In an oil-filled gripper drive, a gear motor turns a ball screw on the same axis, and this part joins them; 12 a year. Measured from the motor's face, the motor's 12 mm shaft has a shoulder at 2.5 mm, a 4 mm wide key and its end at 26 mm. The screw's end is a hexagon, 7 mm over flats, from 27 to 38 mm, where a 10 mm journal begins. The motor's shaft and the hexagon are made 0.02 mm under these sizes, for a sliding fit. The torque is 6.5 N m, about 7.4 at peak, in both directions. Everything turns inside a 30.4 mm bore, and the motor must pull off along the axis for repair.

Both shafts already have a positive form, so the coupling is a sleeve with a keyway at one end and a hexagon at the other. It slips on and off without screws, and the motor can be withdrawn.

It runs from 2.7 to 37.8 mm, 0.2 mm short of the shaft's shoulder and of the journal. Those two steps hold it in place, so it needs no fastening of its own.

At 24 mm outside it clears the housing by 3.2 mm all round and keeps 4.2 mm of wall over the keyway. It is turned from 42CrMo4, with both bores in one chucking so that they share an axis.

Between them lies a 17 mm relief, 3 mm long. Its 8.5 mm radius is larger than the keyway's corners (8.05) and the hexagon's (4.04), so the keyway's slotting tool and the hexagon's broach both run out into it. The hexagon starts from a 7.2 mm bore.

The model, in CadQuery:

```python
"""Small coupling."""

import math
import cadquery as cq

EDGE = 0.5  # lead-in chamfers
KEYS = {12: (4, 1.8), 14: (5, 2.3), 18: (6, 2.8), 25: (5, 2.3)}  # DIN 6885: shaft: width, depth in the hub; only the 12 is used here, and the 25 has the key of a smaller shaft
SHORT_MOTOR = dict(d=50, gear=54, can=40, length=108, pilot=32, circle=40, screw=4, shaft=12, out=26)
MOTOR_SHOULDER = 2.5
SMALL = dict(d=12, lead=4, collar=15, journal=10, drive=7, drive_l=11, lock=5, nut_d=25.5, nut_l=24, nose=20, nose_pitch=1, nose_l=10, bearing=30, wide=9,
             rod=18, rod_bore=13, stud=14, gland=26, carrier=25, housing=67, coupling=24)


def cylinder(diameter, start, end):
    return cq.Workplane("XY", origin=(0, 0, start)).circle(diameter / 2).extrude(end - start)


def keyway(bore, start, end):
    """A hub's keyway, toward +x."""
    width, depth = KEYS[bore]
    return cq.Workplane("XY", origin=(0, 0, start)).box(bore / 2 + depth, width, end - start, centered=(False, True, False))


def hex_pilot(across):
    """The bore from which a hexagon is broached."""
    return across + 0.2


screw = SMALL
motor = SHORT_MOTOR
shaft = motor["shaft"]

start, relief, end = MOTOR_SHOULDER + 0.2, motor["out"] + 1, motor["out"] + screw["drive_l"] + 0.8
hexagon = (
    cq.Workplane("XY", origin=(0, 0, relief))
    .polygon(6, screw["drive"] / math.cos(math.pi / 6))
    .extrude(end - relief)
)
coupling = (
    cylinder(screw["coupling"], start, end)
    .cut(cylinder(shaft, start, motor["out"] - 2))
    .cut(cylinder(shaft + 2 * KEYS[shaft][1] + 1.4, motor["out"] - 2, relief))
    .cut(cylinder(hex_pilot(screw["drive"]), relief, end))
    .faces("<Z or >Z").edges().chamfer(EDGE)
    .cut(keyway(shaft, start, motor["out"]))
    .cut(hexagon)
)

result = coupling
```
